This column carries the left end of a desktop robot's beam. Heights are from the bench, depths from the column's middle, and sideways sizes from its inner face. Below, it bolts to a face 110 mm deep and 96 mm high, centred at 68 mm, by four M8 at ±43 and ±36 mm; a harness enters there and leaves into the hollow beam, under the motor. The beam's end, 135 mm high and centred at 634.5 mm, reaches from 52 mm before the middle to 55 mm behind. Past that end run two rails (22 mm) and, from 3 to 39 mm before the middle, a carriage 118 mm high. Its buffers are seated 16 mm in; its guide blocks reach 19 mm, and 25 mm as the buffers give 4 mm. From 3 mm before the middle rearward comes a motor 56.4 mm square (25.2 mm), on a plate 66 mm high (25.5 mm), with a pulley that reaches 27 mm before the middle. A lug for the beam's front cover hangs on two M4 screws through the column, 45 mm before the middle and 15 mm above and below the beam's centre. A cap closes each end of the column with two M3 at ±36 mm. Accelerating, the head pushes 34 N sideways at the beam, which may sway 0.05 mm. 200 a year.

Sideways sway sets the section. I take a 30 × 110 mm extrusion in 6063 with 4 mm side walls and solid ends 24 mm deep, giving I = 190,000 mm⁴. Over the 451 mm between lower joint and beam, with both ends held, 34 N moves it 0.02 mm.

The hollow carries the harness and takes the ends of the rails and guide blocks; as the buffers give, the blocks stop 1 mm short of the outer wall. A recess 16 mm deep and 121 mm high lets in the carriage, and its buffers screw into the solid front end.

The motor needs a bigger pocket, open to the rear, which leaves only the front end and the 4 mm outer wall, 2.8 mm under its two grooves. The motor clears that wall by 0.8 mm, its plate by 0.5 mm. The column is weak there, so the beam's bolts sit 53 mm above and below centre, beyond the pocket, and the beam bridges the gap.

Two 4 mm dowel holes place the beam, and two sleeve seats round the M8 bolts place the foot. The piece is 688 mm long, sawn, milled, tapped and reamed.

CAD program (build123d, mm):

```python
"""Left column. x is from the middle of its thickness, so the inner face is at x = 15; y runs rearward from its middle, z up from the bench."""

import math
import re
from build123d import *

UP = (0, 0, 1)
LEFT = (-1, 0, 0)
RIGHT = (1, 0, 0)
BACK = (0, 1, 0)
BOTH = (-1, 1)
CUT = Mode.SUBTRACT


def about(middle, size):
    return middle - size / 2, middle + size / 2


def facing(point, way):
    """The place at a point whose z axis points that way."""
    return Location(Plane(point, z_dir=way))


BASE_HALF = 310
FLOOR_Z = (12, 20)
WASHER_T = 0.5
BUFFER_H = 5
MEMBER_Y = (530, 640)
MEMBER_Z = (FLOOR_Z[1], 116)
BRIDGE_AT = (0, 582, 634.5)
SPAN_HALF, COLUMN_T, COLUMN_WALL, COLUMN_END, COLUMN_Z, CAP_T = 372, 30, 4, 24, (18, 706), 2
COLUMN_MID = sum(MEMBER_Y) / 2
COLUMN_HALF = (MEMBER_Y[1] - MEMBER_Y[0]) / 2
GROOVE_Y, GROOVE = 27, (3, 1.2)
BEAM_Y = (-49, 58)
BEAM_HALF = 67.5
FLANGE_T = 7.5
SHIELD_T = 3
LUG = (22, 8, 84)
RECESS, RECESS_Y, RECESS_H = 16, (-38, 0.5), 121  # rails and carriage run on into the columns
BRIDGE = Pos(BRIDGE_AT)
COLUMNS = [Pos(s * (SPAN_HALF + COLUMN_T / 2), COLUMN_MID, 0) for s in BOTH]
SPACERS = [Pos(-SPAN_HALF, 0, 0), Pos(BASE_HALF, 0, 0)]
PITCH = {2: 0.4, 2.9: 1.1, 3: 0.5, 4: 0.7, 4.2: 1.4, 5: 0.8, 6: 1, 8: 1.25}
CLEARANCE = {2: 2.4, 2.9: 3.4, 3: 3.4, 4: 4.5, 4.2: 4.8, 5: 5.5, 6: 6.6, 8: 9}
COUNTERBORE = {3: 6.5, 4: 8, 5: 10, 6: 11, 8: 15}
TOOTHED = {3: (6, 3.2, 0.4), 4: (8, 4.3, WASHER_T), 5: (10, 5.3, 0.6), 6: (11, 6.4, 0.7), 8: (14, 8.2, 0.8)}  # DIN 6798 A: outside, bore, thickness


class Screws:
    """Screws of one size: the way their heads face and the points they bear on."""

    def __init__(self, size, way=UP, seats=(), places=None):
        self.size, self.kind = size, size.split()[0]
        self.d, self.length = map(float, re.search(r"([\d.]+)x([\d.]+)$", size).groups())
        self.places = places or [facing(seat, way) for seat in seats]

    def at(self, *frames):
        return Screws(self.size, places=[frame * place for frame in frames for place in self.places])

    def seen_from(self, frame):
        return self.at(frame.inverse())

    def under(self, washer):
        """The places of washers of that thickness under the heads."""
        return [place * Pos(0, 0, -washer) for place in self.places]

    def on_toothed(self):
        """The same screws, raised by toothed washers."""
        return Screws(self.size, places=self.under(-TOOTHED[self.d][2]))

    def behind(self, grip):
        """The places of nuts at the far side of that grip."""
        return [place * Pos(0, 0, -grip) * Rot(180, 0, 0) for place in self.places]


DOWEL_L = 16
DOWEL_SLIP = 4.02
BUSH_L = 12
BUSH_SLIP = 12.02
DRILL_POINT = 118
PORTS = [(COLUMN_MID + sy * 43, sum(MEMBER_Z) / 2 + sz * 36) for sy in BOTH for sz in BOTH]
COLUMN_BOLTS = Screws("ISO4762 M8x110", places=[facing((s * (SPAN_HALF + 20), y, z), (s, 0, 0)) for s in BOTH for y, z in PORTS])
SPACER_DOWELS = [facing((x, y, z), way) for x, way in ((0, LEFT), (SPAN_HALF - BASE_HALF, RIGHT)) for y, z in PORTS[::3]]
COLUMN_DOWELS = [spacer * place for spacer in SPACERS for place in SPACER_DOWELS]
BEAM_BOLTS = Screws("ISO4762 M6x20", places=[facing((s * (SPAN_HALF + COLUMN_WALL), y, sz * 53), (s, 0, 0)) for s in BOTH for y in (14, 46) for sz in BOTH])
BEAM_DOWELS = [facing((s * SPAN_HALF, BEAM_Y[0] + 6, sz * (BEAM_HALF - FLANGE_T / 2)), (s, 0, 0)) for s in BOTH for sz in BOTH]
LUGS = [Pos(-SPAN_HALF, BEAM_Y[0] + SHIELD_T + LUG[1] / 2, 0), Pos(SPAN_HALF, BEAM_Y[0] + SHIELD_T + LUG[1] / 2, 0) * Rot(0, 180, 0)]
LUG_SCREWS = Screws("ISO4762 M4x30", LEFT, [(-RECESS - 2, 0, s * 15) for s in BOTH])
X_BUFFERS = [facing((s * (SPAN_HALF + RECESS), -31.5, sz * 18), (-s, 0, 0)) for s in BOTH for sz in BOTH]
COLUMN_CAPS = [Pos(0, 0, COLUMN_Z[1]), Pos(0, 0, COLUMN_Z[0]) * Rot(180, 0, 0)]
COLUMN_CAP_SCREWS = Screws("ISO7380 M3x8", UP, [(0, s * 36, CAP_T) for s in BOTH])


def section(points, axis="z", at=0):
    """A sketch through corners (u, v) or (u, v, radius), square to that axis."""
    with BuildSketch({"x": Plane.YZ.offset(at), "y": Plane.XZ.offset(-at), "z": Plane.XY.offset(at)}[axis]) as sketch:
        Polygon(*[p[:2] for p in points], align=None)
        for u, v, radius in [p for p in points if p[2:] and p[2]]:
            fillet(sketch.vertices().sort_by_distance((u, v, 0))[0], radius)
    return sketch.sketch


def prism(points, axis, span, mode=Mode.ADD):
    extrude(section(points, axis, span[0]), span[1] - span[0], dir={"x": RIGHT, "y": BACK, "z": UP}[axis], mode=mode)


def block(x, y, z, r=0, axis="z", mode=Mode.ADD):
    """A block between three pairs of faces; its edges along the axis have the radius r."""
    (u0, u1), (v0, v1), span = {"x": (y, z, x), "y": (x, z, y), "z": (x, y, z)}[axis]
    prism([(u0, v0, r), (u1, v0, r), (u1, v1, r), (u0, v1, r)], axis, sorted(span), mode)


def pocket(x, y, z, r=0, axis="z"):
    block(x, y, z, r, axis, CUT)


def rounds(places, d, span, mode=Mode.ADD):
    """A cylinder at each place or point, along its z axis."""
    with Locations(*[(p if isinstance(p, Location) else Pos(p)) * Pos(0, 0, sum(span) / 2) for p in places]):
        Cylinder(d / 2, abs(span[1] - span[0]), mode=mode)


def bores(places, d, span):
    rounds(places, d, span, CUT)


def cones(places, d, top):
    """A 90 degree countersink or lead-in, d across at the height top."""
    with Locations(*[(p if isinstance(p, Location) else Pos(p)) * Pos(0, 0, top - d / 4) for p in places]):
        Cone(0, d / 2, d / 2, mode=CUT)


def clear(screws, sunk=0, reach=None):
    """Clearance holes, with countersinks for flat heads and counterbores that rise sunk above the seats."""
    bores(screws.places, CLEARANCE[screws.d], (-(reach or screws.length), sunk))
    if screws.kind == "ISO10642":
        cones(screws.places, 2.25 * screws.d, 0)
    elif sunk:
        bores(screws.places, COUNTERBORE[screws.d], (0, sunk))


def tapped(places, d, length, through=0, above=0):
    """Tapped holes for a thread of that length: through so far, or blind with the tap's and the drill's run-out."""
    depth = through or math.ceil(length + 1.5 * PITCH[d])
    bores(places, d, (-depth, above))
    if not through:
        bores(places, d - PITCH[d], (-depth - math.ceil(2 * PITCH[d]), 0))


def tap(screws, through=0):
    tapped(screws.places, screws.d, screws.length, through)


def dowelled(dowels, d, length=DOWEL_L):
    """Blind reamed holes for dowels, on whichever side of the joint the piece lies."""
    bores(dowels, d, about(0, length + 1))
    bores(dowels, round(d - 0.2, 1), about(0, length + 2.2))


def sleeve_seats(sleeves, d):
    """Reamed seats for dowel sleeves round a bolt's hole, which end in the drill's point."""
    dowelled(sleeves, d, BUSH_L)
    r, floor = round(d - 0.2, 1) / 2, BUSH_L / 2 + 1.1
    point = r / math.tan(math.radians(DRILL_POINT / 2))
    with Locations(*[place * Rot(turn, 0, 0) * Pos(0, 0, floor + point / 2) for place in sleeves for turn in (0, 180)]):
        Cone(r, 0, point, mode=CUT)


def column(side):
    """The extrusion with the holes that both columns have; side is -1 on the left."""
    here, inner = COLUMNS[side > 0], -side * COLUMN_T / 2
    block(about(0, COLUMN_T), about(0, 2 * COLUMN_HALF), COLUMN_Z, 1.5)
    pocket(about(0, COLUMN_T - 2 * COLUMN_WALL), about(0, 2 * (COLUMN_HALF - COLUMN_END)), COLUMN_Z, 3)
    for sx in BOTH:
        for sy in BOTH:
            pocket(about(sx * COLUMN_T / 2, 2 * GROOVE[1]), about(sy * GROOVE_Y, GROOVE[0]), COLUMN_Z)
    pocket((inner, 0), about(0, 44), about(sum(MEMBER_Z) / 2, 50), 8, "x")  # the harness comes in
    pocket((inner, inner + side * RECESS), [y + BRIDGE_AT[1] - COLUMN_MID for y in RECESS_Y], about(BRIDGE_AT[2], RECESS_H), 4, "x")
    clear(COLUMN_BOLTS.seen_from(here), 12, COLUMN_T)
    clear(BEAM_BOLTS.at(BRIDGE).seen_from(here), COLUMN_T)
    clear(LUG_SCREWS.at(*LUGS).at(BRIDGE).seen_from(here), COLUMN_T)
    tapped([here.inverse() * BRIDGE * place for place in X_BUFFERS], 3, BUFFER_H)
    dowelled([here.inverse() * BRIDGE * place for place in BEAM_DOWELS], DOWEL_SLIP)
    sleeve_seats([here.inverse() * place for place in COLUMN_DOWELS], BUSH_SLIP)
    tap(COLUMN_CAP_SCREWS.at(*COLUMN_CAPS))


floor = COLUMN_WALL - COLUMN_T / 2
with BuildPart() as p:
    column(-1)
    # Room for the X motor and the harness under it
    pocket((floor, COLUMN_T), (-29, COLUMN_HALF + 10), about(BRIDGE_AT[2], 69), 6, "x")
    pocket((0, COLUMN_T), (3, 29), (BRIDGE_AT[2] - 46, BRIDGE_AT[2]), 6, "x")

result = p.part
```
